- Turns the up-and-down stroke of a rack into the fore-and-aft stroke of a cross bar that moves isolator blades, and drives both ways.
- Datum: the axis of its 30 mm shaft.
- The rack is a plate between 71 and 86 in front of the axis. It moves ±31.4, and drives through a window 16.1 high and 22 wide. The pushing point is 82 from the axis at mid-stroke.
- The bar, 20 mm round, runs on a straight line 108 below the axis, ±44.8.
- A second lever on the same shaft takes half of the bar's load.
- If the blades jam and the hand lever is forced, the rack pushes with 6.9 kN at mid-stroke.
- Indoors, a few thousand strokes, little grease.
- Four per lineup, 1200 a year.

Both strokes are symmetrical, so the finger and the fork stand at right angles and both pass their middle together. Each swings 22.5° to either side.

The bar runs straight while the crank turns, so its distance from the shaft grows from 108 to 108 / cos 22.5° = 117. The fork is therefore an open slot, 20.1 wide, with jaws that reach to 125. The finger ends in a 16 mm round, which rolls and slides in the window without binding.

The neck behind that round is 10 high and 12 thick. With 6.9 kN at 16 mm it sees 550 MPa, too much for mild steel but about half the yield of 450 HB wear plate. That plate is hard as delivered, so the rubbing faces need milling but no heat treatment. The outline is laser-cut; a 47 mm hub leaves room for the weld to the shaft.

The part in build123d (millimetres):

```python
"""Isolator crank."""

from math import radians, sin, tan
from build123d import *

SLIDING = 0.1
HUB = 47
CRANK_WIDE = 12
KNUCKLE = 16
CROSS_SHAFT = 30
RACK_LEVER = 82
DRAW_FORK = 108
DRAW_BAR = 20


def rounds(d, *centres):
    with BuildSketch() as sketch:
        with Locations(*(centres or [(0, 0)])):
            Circle(d / 2)
    return sketch.sketch


def slot(d, start, end):
    with BuildSketch() as sketch:
        SlotCenterPoint(((start[0] + end[0]) / 2, (start[1] + end[1]) / 2), end, d)
    return sketch.sketch


def outline(*corners):
    """A polygon; a corner (u, v, radius) is rounded."""
    points, path = [Vector(*c[:2]) for c in corners], []
    for k, corner in enumerate(corners):
        here = points[k]
        if len(corner) == 2:
            path.append((here, None, here))
            continue
        a, b = (points[k - 1] - here).normalized(), (points[(k + 1) % len(points)] - here).normalized()
        half = radians(a.get_angle(b)) / 2
        run = corner[2] / tan(half)
        path.append((here + a * run, here + (a + b).normalized() * (corner[2] / sin(half) - corner[2]), here + b * run))
    with BuildSketch() as sketch:
        with BuildLine():
            for k, (start, middle, end) in enumerate(path):
                if (start - path[k - 1][2]).length > 1e-6:
                    Line(path[k - 1][2], start)
                if middle is not None:
                    ThreePointArc(start, middle, end)
        make_face()
    return sketch.sketch


def pad(sketch, axis, start, end, mode=Mode.ADD):
    """Extrudes a sketch along an axis. Its u and v are y, z along x; x, z along y; x, y along z."""
    low = min(start, end)
    plane = {"x": Plane.YZ.offset(low), "y": Plane.XZ.offset(-low), "z": Plane.XY.offset(low)}[axis]
    extrude(plane * sketch, abs(end - start), dir=[float(axis == a) for a in "xyz"], mode=mode)


def cut(sketch, axis, start, end):
    pad(sketch, axis, start, end, Mode.SUBTRACT)


def crank_features(fork, bar, jaw, reach, lever=0):
    """A hub with a fork along v for a round bar, and a finger along -u."""
    way, half = fork / abs(fork), bar / 2 + jaw
    pad(rounds(HUB), "z", -CRANK_WIDE / 2, CRANK_WIDE / 2)
    pad(outline((-19, 0), (19, 0), (half, fork - way * 12), (half, reach, 5), (-half, reach, 5), (-half, fork - way * 12)), "z", -CRANK_WIDE / 2, CRANK_WIDE / 2)
    if lever:
        pad(outline((0, 19), (16 - lever, 5), (-lever, 5), (-lever, -5), (16 - lever, -5), (0, -19)), "z", -CRANK_WIDE / 2, CRANK_WIDE / 2)
        pad(rounds(KNUCKLE, (-lever, 0)), "z", -CRANK_WIDE / 2, CRANK_WIDE / 2)
    cut(slot(bar + SLIDING, (0, fork - way * 0.5), (0, reach + way * 10)), "z", -CRANK_WIDE, CRANK_WIDE)
    cut(rounds(CROSS_SHAFT + 0.2), "z", -CRANK_WIDE, CRANK_WIDE)


with BuildPart() as crank:
    crank_features(-DRAW_FORK, DRAW_BAR, 8, -DRAW_FORK - 17, RACK_LEVER)

result = crank.part
```
